A test socket for chips stands on its circuit board on four soldered tabs, which keep a technician's screwdriver from straining the fine joints of the contacts. With the board's face as datum, the underside of the socket's flange is at 3 mm, and above it a slot 1.6 mm wide, 0.5 mm across and 1.5 mm deep takes the tab from below. At worst one tab carries 25 N down, another is lifted with 10 N, and each takes 2.4 N sideways along the slot's width; the yearly need is 40,000, and all pass through a 220 °C oven.

The tab is a short post that must solder well and set a height, so a flat brass blade is enough, tinned after blanking. It fills the slot: 1.6 mm wide and 0.5 mm thick.

Its length is 4.5 mm, from the board to the slot's floor. The downward push therefore goes end to end and doesn't rely on grip, and one punch fixes the length. 25 N over 0.8 mm² is 31 MPa. The top narrows to 1.2 mm to lead into the slot, which leaves 0.6 mm² and 42 MPa on the plastic.

The sideways load acts along the blade's width, its stiff direction: 2.4 x 3 / (0.5 x 1.6² / 6) = 34 MPa. Against lifting there is a barb 0.05 mm proud on each edge, 0.5 mm below the top. Whether that holds 10 N needs a pull test.

The part in build123d (millimetres):

```python
"""Solder tab. A barbed blade that bottoms in its slot and stands on the board, to carry the screwdriver's push."""

from build123d import *

FLANGE_Z = 3
TAB_W = 1.6
TAB_T = 0.5
TAB_DEPTH, TAB_TIP, TAB_BARB, TAB_BARB_L = 1.5, 0.2, 0.05, 0.5
TAB_TOP = FLANGE_Z + TAB_DEPTH
TAB_EDGE = [(TAB_W / 2 - TAB_TIP, TAB_TOP), (TAB_W / 2 + TAB_BARB, TAB_TOP - TAB_BARB_L),
            (TAB_W / 2 + TAB_BARB, TAB_TOP - 2 * TAB_BARB_L), (TAB_W / 2, TAB_TOP - 2 * TAB_BARB_L), (TAB_W / 2, 0)]

with BuildPart() as tab:
    with BuildSketch(Plane.YZ):
        Polygon(*[(-y, z) for y, z in TAB_EDGE], *TAB_EDGE[::-1], align=None)
    extrude(amount=TAB_T / 2, both=True)

result = tab.part
```
